Four of these hold a transformer core together and fix its mounting feet to it. Each passes through a 50 mm stack of steel sheets with a 3 mm steel foot on both faces, all with 6.4 mm holes. The feet are 19 mm wide around the hole, and nothing may stand more than 5 mm proud of them. The 6.6 kg transformer hangs from a vertical plate, with its weight about 65 mm out, so one fastener can carry about 45 N across its axis, along with a constant hum at twice mains frequency. It also earths the core to the feet. The joint is never opened again. Yearly need: 80,000.

A joint that hums for years and is never opened suits a rivet better than a screw and nut, which could work loose. The load is small: 45 N on a 6 mm shank is 1.6 MPa. What matters is clamping 56 mm of steel.

A solid end would need a heavy blow that could swell the shank in the stack. This rivet is semi-tubular: the far end has a 4 mm bore, and its 1 mm wall is rolled outward to a 9 mm ring after fitting. The drawing shows it rolled, with 2 mm of the bore left inside the grip.

Soft C10C steel is cold headed and takes the rolling without splitting. The domed head is 10 mm across and 2.2 mm high, so it bears 1.8 mm beyond the edge of the hole all round. The shank has 0.4 mm of play, enough to pass through a hundred stacked sheets.

The part in OpenSCAD (millimetres):

```openscad
// Core rivet.

$fn = 96;

STACK = 50;
BRACKET_T = 3;
GRIP = STACK + 2 * BRACKET_T;
SHANK_D = 6;
HEAD_D = 10;
HEAD_H = 2.2;
HEAD_RIM = 0.6;
ROLL_D = 9;
HOLLOW_D = 4;
HOLLOW_DEPTH = 2;

roll = (ROLL_D - HOLLOW_D) / 4;
eps = 0.01;

// Half section of a domed head on y = 0 with its shank below.
module mushroom(head_d, head_h, rim, shank_d, length) {
    rise = head_h - rim;
    dome_r = (pow(head_d / 2, 2) + pow(rise, 2)) / (2 * rise);
    dome_a = asin(head_d / 2 / dome_r);
    steps = 24;
    polygon(concat(
        [[0, -length], [shank_d / 2, -length], [shank_d / 2, 0], [head_d / 2, 0]],
        [for (i = [steps:-1:0])
            let (a = dome_a * i / steps)
            [dome_r * sin(a), head_h - dome_r * (1 - cos(a))]]
    ));
}

// Lower half of the rolled rim's round section.
module rolled_rim() {
    steps = 48;
    translate([HOLLOW_D / 2 + roll, -GRIP])
        polygon([for (i = [0:steps])
            let (a = 180 + 180 * i / steps)
            [roll * cos(a), roll * sin(a)]]);
}

rotate_extrude()
    difference() {
        union() {
            rolled_rim();
            mushroom(HEAD_D, HEAD_H, HEAD_RIM, SHANK_D, GRIP);
        }
        translate([-eps, -GRIP - eps])
            square([HOLLOW_D / 2 + eps, HOLLOW_DEPTH + eps]);
    }
```
